In a toy robot's leg, this piece runs inside the thigh and keeps the boot level while the leg swings ±12°.

- It joins two parallel 4 mm steel pins whose centres are 57.1 mm apart.
- Across the pins, the neighbours at the lower one leave a gap of 4.3 mm.
- Round the lower pin, a slot in the thigh leaves 8.5 mm.
- The line between the pins runs 17 mm from the thigh's own pivot line, so play in the holes shows as a rocking boot.
- Load: up to 160 N along its length, push or pull, when a child forces the boot.
- It runs indoors with no upkeep.
- Two per robot, 120,000 a year.

A push of 160 N on a slim bar 57 mm long makes buckling the test. At 4 mm thick and 7 mm wide, ABS with a stiffness of about 2,200 MPa buckles near 250 N. At 3 mm it would buckle near 100 N and fail. Four millimetres also fits the 4.3 mm gap, with 0.3 mm to run free.

The eyes are 8.2 mm across, inside the 8.5 mm slot. Beside the hole about 16 mm² is left, so 160 N gives 10 MPa.

The holes are 4.15 mm. That play, at both ends together, lets the boot rock by about half a degree each way, which the eye won't notice. A lead-in on one face helps one pin enter. The other pin comes from the opposite face, where its own chamfered end has to find the hole.

It is flat, with straight drafted sides, so it moulds in a simple two-part tool with the holes formed on pins. Steel strip would be stronger, but the load doesn't ask for it.

The model, in OpenSCAD:

```openscad
// Levelling link.

$fn = 96;

LEAD_IN = 0.3;  // chamfer at the mouth of each hole
DRAFT = 1;
HIP = [8, 173];
KNEE = [4, 116];
LINK_OFFSET = [-18, -11];  // the levelling link's pins from hip and knee
LINK_TOP = HIP + LINK_OFFSET;
LINK_FOOT = KNEE + LINK_OFFSET;
LINK_T = 4;
LINK_WIDE = 7;
LINK_EYE = 8.2;
LINK_PLAY = 0.15;
PIN_D = 4;
eps = 0.1;

// A straight bar from a to b, narrowing upward by the draft on every side.
module strip(a, b, width, height, draft = 0) {
    along = b - a;
    length = norm(along);
    inset = 2 * height * tan(draft);
    translate((a + b) / 2)
        rotate(atan2(along.y, along.x))
            linear_extrude(height, scale = [1 - inset / length, 1 - inset / width])
                square([length, width], center = true);
}

// A round post, d across at its foot, narrowing upward by the draft.
module post(at, d, height, draft = 0) {
    translate(at)
        cylinder(h = height, r1 = d / 2, r2 = d / 2 - height * tan(draft));
}

// A hole down from z0 to z1, whose mouth, at z0, has a lead-in.
module bore(at, d, z0, z1) {
    r = d / 2;
    translate(at)
        rotate_extrude()
            polygon([
                [0, z1],
                [r, z1],
                [r, z0 - LEAD_IN],
                [r + LEAD_IN + eps, z0 + eps],
                [0, z0 + eps]
            ]);
}

module link() {
    difference() {
        union() {
            for (at = [LINK_TOP, LINK_FOOT])
                post(at, LINK_EYE, LINK_T, DRAFT);
            strip(LINK_TOP, LINK_FOOT, LINK_WIDE, LINK_T, DRAFT);
        }
        for (at = [LINK_TOP, LINK_FOOT])
            bore(at, PIN_D + LINK_PLAY, LINK_T, -1);
    }
}

link();
```
